A forked tool holder slides up over the flattened ends of a robot's tilt shaft, and at each end something must keep it from dropping off and draw it against the shaft's shoulder. Measure inward from the holder's outer face, a 40 mm disc. The holder's wall is 5.5 mm thick there, with a 12 mm reamed hole. After a gap the shaft's end follows at 11 mm, with a 12 mm bore to 18 mm and then an M10 thread 18 mm deep. Tool, pack and holder pull with up to 400 N across the hole. The place is open to food and hose water, and a fitter needs to undo it with a spanner. There are two ends, so 800 a year.

One turned piece can be pin, screw and cover at once. I make it of stainless 316 for the washdown. An 11.98 mm pilot, 17.5 mm long, passes through the holder's wall and into the shaft's bore, so the holder can't slide off its flats. Across the 5.5 mm gap, 400 N bends it to 400 × 5.5 / 170 = 13 MPa.

The pilot stops 0.5 mm short of the thread, so the head seats first and pulls the holder inward. A 7.7 mm neck separates it from 12.5 mm of M10 thread and gives the threading tool room to run out. Medium-strength, food-grade threadlocker keeps the thread from working loose as the holder swings, and a spanner still undoes it.

The head is 37 mm across and 5 mm thick, and covers most of the holder's face. Two flats 34 mm apart take the spanner, so no socket collects dirt.

CAD program (OpenSCAD, mm):

```openscad
// Tilt cap. z runs outward along the tilt shaft from its middle; the holder's outer face is at z = 76.

$fn = 96;

LEAD = 0.5;  // lead-in on shafts and bores
YOKE_EYE_FACE = 76;
CAP_FLATS = 34;

// diameters, from the inner end outward
END_D = 10;
NECK_D = 7.7;
SHAFT_D = 11.98;
HEAD_D = 37;

// where they start and end along z
END_Z = 43;
NECK_Z = 55.5;
SHAFT_Z = 58.5;
TOP_Z = YOKE_EYE_FACE + 5;

eps = 0.01;

module half_section() {
    polygon([
        [0, END_Z],
        [END_D / 2 - LEAD, END_Z],
        [END_D / 2, END_Z + LEAD],
        [END_D / 2, NECK_Z - LEAD],
        [END_D / 2 - LEAD, NECK_Z],
        [NECK_D / 2, NECK_Z],
        [NECK_D / 2, SHAFT_Z],
        [SHAFT_D / 2 - LEAD, SHAFT_Z],
        [SHAFT_D / 2, SHAFT_Z + LEAD],
        [SHAFT_D / 2, YOKE_EYE_FACE],
        [HEAD_D / 2 - LEAD, YOKE_EYE_FACE],
        [HEAD_D / 2, YOKE_EYE_FACE + LEAD],
        [HEAD_D / 2, TOP_Z - LEAD],
        [HEAD_D / 2 - LEAD, TOP_Z],
        [0, TOP_Z]
    ]);
}

module flats(half, z0, z1) {
    for (x = [half, -half - 30])
        translate([x, -40, z0 - eps])
            cube([30, 80, z1 - z0 + 2 * eps]);
}

difference() {
    rotate_extrude() half_section();
    flats(CAP_FLATS / 2, YOKE_EYE_FACE, TOP_Z);
}
```
